Filling happens through this part: it closes a welded coolant tank and brings the filler neck up through the instrument's cover.

Use the tank's top edge as z = 0 and its centre as origin. The tank is PP, 120 x 60 mm with 12 mm corners, and its opening is 115 x 55 mm. The cover's underside is at z 10. It has a 41 mm hole at the centre and sends 2.5 mm thread-forming screws down at (±24.5, ±16). A foam ring, 38.6 mm inside, 51 mm outside and 4 mm thick, has to seal against that underside so that spills stay on top.

The neck's rim must come to z 42 and take a cap with the 38 mm bottle thread, pitch 4.23 mm. Users tighten the cap by hand, and the tank mustn't turn with it. Coolant is water with glycol, 5 to 45 C. 3,000 a year.

The lid has to weld to a PP tank, so it is PP too, injection moulded as a 2.5 mm plate with everything else on it. Underneath, a lip 2.5 mm deep fits the opening with 0.2 mm on each side and centres the lid for the hot plate.

The neck is 38 mm outside, with the thread on its top 14 mm. Two slides form the thread, since it can't leave the mould upward. The bore is 30.4 mm at the base and narrows slightly toward the rim, so its pin draws downward.

Four 6 mm bosses rise to z 10 and meet the cover. With 2 mm pilot holes 8.5 mm deep, they fix the height and take the twist of the cap, 29 mm out from the centre.

Round the neck, a ring 47 mm in diameter ends at z 7.2. That leaves 2.8 mm for the 4 mm foam, a squeeze of 30 %, and because the bosses set the gap, the screws can't crush the foam further.

The model, in build123d:

```python
"""Tank lid."""

from math import radians, tan
from build123d import *

X = Vector(1, 0, 0)
Z = Vector(0, 0, 1)
SIDES = (-1, 1)
WALL = 3
DRAFT = 1
TROUGH_Z = 294
PILOT = 2.4
NECK_D = 38
NECK_THREAD = 12
NECK_TOP = 323
TANK_SCREWS = [(s * 24.5, t * 16) for s in SIDES for t in SIDES]
TANK_W, TANK_L, TANK_Z, TANK_H, TANK_WALL = 120, 60, 217, 64, 2.5
GASKET_T = 4
NECK_H = NECK_TOP - TANK_Z - TANK_H
NECK_PLAIN = NECK_H - NECK_THREAD - 2


def cut(*solids):
    add(list(solids), mode=Mode.SUBTRACT)


def rod(at, way, d, length, draft=0):
    """A pin, boss or hole that narrows along its way by the draft."""
    plane = Plane(at, z_dir=way)
    if draft:
        return Solid.make_cone(d / 2, d / 2 - length * tan(radians(draft)), length, plane)
    return Solid.make_cylinder(d / 2, length, plane)


def pad(plane, w, h, r, length, draft=0):
    """A rounded rectangle that narrows from its plane by the draft."""
    less = length * tan(radians(draft))
    with BuildPart() as p:
        for height, inset in ((0, 0), (length, less)):
            with BuildSketch(plane.offset(height)):
                RectangleRounded(w - 2 * inset, h - 2 * inset, max(r - inset, 0.5))
        loft(ruled=True)
    return p.part


def pilot(at, way, depth, d=PILOT):
    return rod(at, way, d, depth, 0.55)


boss = TROUGH_Z - WALL - TANK_Z - TANK_H
with BuildPart() as p:
    add(pad(Plane.XY, TANK_W, TANK_L, 12, TANK_WALL, DRAFT))
    down, lip = Plane((0, 0, 0), x_dir=X, z_dir=-Z), 2 * TANK_WALL + 0.4
    add(pad(down, TANK_W - lip, TANK_L - lip, 9.3, 2.5, 3) - pad(down, TANK_W - lip - 3.4, TANK_L - lip - 3.4, 7.6, 2.5, -3))  # locates the weld
    add([rod((0, 0, 0), Z, NECK_D, NECK_H), rod((0, 0, NECK_PLAIN), -Z, NECK_D, NECK_PLAIN, -0.55)])
    rim = boss - 0.7 * GASKET_T  # squeezes the gasket against the cover
    add(rod((0, 0, rim), -Z, NECK_D + 9, rim - 1, -DRAFT) - rod((0, 0, rim), -Z, NECK_D + 5, rim - 1, DRAFT))
    add([rod((x, y, boss), -Z, 6, boss - 1, -DRAFT) for x, y in TANK_SCREWS])
    cut(rod((0, 0, 0), Z, NECK_D - 7.6, NECK_H, 0.55))
    cut(*[pilot((x, y, boss), -Z, 8.5, 2) for x, y in TANK_SCREWS])

result = p.part
```
